A full test-tube rack is lifted by a knob on top, and the pull passes down its centre to a boss in the base. This part joins the two and must hold 110 N. With the boss's upper end as zero: the boss is 16 mm across and has an M6 thread 12 mm deep, open below, where a fixed spigot comes up to −13 mm. A loose collar with a 6.6 mm hole sits from 13 to 28 mm and is to be clamped by the knob, which has an M6 thread 7.5 mm deep from 28 mm up. The stem stands in view among wet glassware. 300 a year.

The boss ends at 0 and the collar begins at 13 mm, so the body is 13 mm long. I keep it at the boss's 16 mm diameter so that the two read as one column with no ledge to hold liquid. Free-cutting brass turns fast from bright bar, and chrome plating protects it.

Both joints are M6 studs in one piece with the body. The lower is 11 mm long: it has 8 mm of thread in the boss and still stops 2 mm above the spigot. The upper is 21 mm long, of which 15 mm pass through the collar and 6 mm enter the knob. Tightening the knob clamps the collar against the body's shoulder. Both studs are set with thread lock, since a hand that twists the knob could otherwise undo them.

Each stud starts with a 3 mm relief, 4.6 mm thick, so that the thread can end and the shoulder seats flat. That is the weakest section: 110 N on 16.6 mm² gives 7 MPa.

CAD program (CadQuery, mm):

```python
"""Rack stem."""

import cadquery as cq

PITCH = {3: 0.5, 4: 0.7, 6: 1, 8: 1, 12: 1, 25: 1.5}
RACK_T = 4
RACK_Z = 171.5
LOWER_PILLAR = (8, 20)
UPPER_PILLAR = (7, 46)
BOSS_D = 16
BOSS_L = 57
STEM_D = BOSS_D
STEM_STUDS = (11, 21)  # below and above
STEM_FLANGE = (34, 4)  # the collar's, at its lower end
MIDDLE_Z = RACK_Z + RACK_T + LOWER_PILLAR[1]
TOP_Z = MIDDLE_Z + RACK_T + UPPER_PILLAR[1]
STEM_L = TOP_Z - STEM_FLANGE[1] - RACK_Z - BOSS_L


def stud_section(thread, length):
    """Half the section of a stud, from its shoulder at 0 to its tip, with the relief for the threading tool."""
    relief, root, tip = 3 * PITCH[thread], thread / 2 - 0.7 * PITCH[thread], 0.7 * PITCH[thread]
    return [(root, 0), (root, relief), (thread / 2, relief), (thread / 2, length - tip), (thread / 2 - tip, length), (0, length)]


stem = (
    cq.Workplane("XZ")
    .polyline(
        [(r, -z) for r, z in stud_section(6, STEM_STUDS[0])[::-1]]
        + [(STEM_D / 2, 0), (STEM_D / 2, STEM_L)]
        + [(r, STEM_L + z) for r, z in stud_section(6, STEM_STUDS[1])]
    )
    .close()
    .revolve(360, (0, 0), (0, 1))
)

result = stem
```
